One sheet forms the front half of a substation kiosk's left end, beside an air-cooled 11 kV transformer. Positions count from the middle of its outer face, seen from outside.

- It fills 2000 mm between sill and head, and 950 mm between a corner post and the next wall sheet. The post's adjoining edge is 30 mm deep.
- Air inlet: a louvre panel 936 × 700 mm, centred 625 mm down, with hoods within its middle 880 × 644 mm.
- Air outlet: a panel 936 × 784 mm, centred 583 mm up, with hoods within 880 × 728 mm.
- Window: a glazing rubber for a 520 × 270 mm opening with 32 mm corners, grooved for 2 mm sheet, centred 170 mm to the left.
- Two cable rails, 40 × 10 mm, cross behind at 325 mm up and down, held at their ends. Their inner faces are 30 mm in.
- 20 J blow, IP23, outdoors.
- 60 a year.

Most of this wall is holes, so its stiffness has to come from its edges. It is a tray of 2 mm DC01, the thickness that the window rubber grips, with all openings cut flat before four flanges are folded on the long brake. It is welded into the shell and coated with it.

The air openings are 880 × 644 and 880 × 728 mm. They match the hooded fields, and leave each louvre panel a 28 mm rim to be welded on. Only 35 mm of sheet remains on either side of them. The 30 mm flanges turn those strips into angles, which a blow can't flex as easily as flat strip.

The same flanges match the post's edge and take the ends of the cable rails, whose inner faces come flush with them.

The window opening, 520 × 270 mm with 32 mm corners, sits at the wall's mid-height, between the vents. It leaves 84 mm of sheet below the outlet and 168 mm above the inlet.

The part in FreeCAD (millimetres):

```python
"""Vented wall."""

import FreeCAD as App
import Part
from FreeCAD import Vector
import math

DEPTH = 2100
FACE_Y = DEPTH / 2
SKIN_T = 2
REBATE_H = 2000
POST_DEEP = 100
WALL_W, WALL_FLANGE = FACE_Y - POST_DEEP, 30
WALL_VENT, WALL_VENT_Z = (936, 700), -625  # the inlet's louvre panel, and the height of its middle
OUTLET_VENT, OUTLET_VENT_Z = (936, 784), 583  # the outlet's louvre panel, likewise
VENT_RIM = 28
WALL_WINDOW, WALL_WINDOW_Y = (520, 270), 305
WINDOW_R = 32


def window(size, at, r):
    """A cutter through the skin, centred at (x, z), with corner radius r."""
    wide, high = size
    x, z = at
    box = Part.makeBox(wide, SKIN_T, high, Vector(x - wide / 2, 0, z - high / 2))
    return box.makeFillet(r, [e for e in box.Edges if e.BoundBox.YLength > SKIN_T / 2])


def trough(wide, deep, t, length):
    """A folded U, its back on the first axis."""
    x, bend = wide / 2, 2 * t
    z = -length / 2

    def line(a, b):
        return Part.LineSegment(Vector(*a, z), Vector(*b, z)).toShape()

    def corner(side, r):
        cx, d = side * (x - bend), r * math.sqrt(0.5)
        return Part.Arc(
            Vector(cx + side * r, bend, z),
            Vector(cx + side * d, bend - d, z),
            Vector(cx, bend - r, z),
        ).toShape()

    section = Part.Wire([
        line((x, deep), (x, bend)),
        corner(1, bend),
        line((x - bend, 0), (bend - x, 0)),
        corner(-1, bend),
        line((-x, bend), (-x, deep)),
        line((-x, deep), (t - x, deep)),
        line((t - x, deep), (t - x, bend)),
        corner(-1, t),
        line((bend - x, t), (x - bend, t)),
        corner(1, t),
        line((x - t, bend), (x - t, deep)),
        line((x - t, deep), (x, deep)),
    ])
    return Part.Face(section).extrude(Vector(0, 0, length))


def pan(wide, high, deep, t):
    """A sheet with four flanges folded up, relieved at the bends and meeting corner to corner."""
    gap, bend = 0.2, 2 * t
    upright = trough(wide, deep, t, high - 2 * bend)
    across = trough(high, deep, t, wide - 2 * bend).rotated(Vector(0, 0, 0), Vector(0, 1, 0), 90)

    flange_w, flange_h = wide - 2 * (t + gap), high - 2 * (t + gap)
    flanges = []
    for x in (-wide / 2, wide / 2 - t):
        flanges.append(Part.makeBox(t, deep - bend, flange_h, Vector(x, bend, -flange_h / 2)))
    for z in (-high / 2, high / 2 - t):
        flanges.append(Part.makeBox(flange_w, deep - bend, t, Vector(-flange_w / 2, bend, z)))
    return upright.multiFuse([across] + flanges).removeSplitter()


def vent_opening(size, at):
    return window([v - 2 * VENT_RIM for v in size], at, 5)


wall = pan(WALL_W, REBATE_H, WALL_FLANGE, SKIN_T)
wall = wall.cut([
    vent_opening(WALL_VENT, (0, WALL_VENT_Z)),
    vent_opening(OUTLET_VENT, (0, OUTLET_VENT_Z)),
    window(WALL_WINDOW, (WALL_WINDOW_Y - WALL_W / 2, 0), WINDOW_R),
])

result = wall.removeSplitter()
Part.show(result)
```
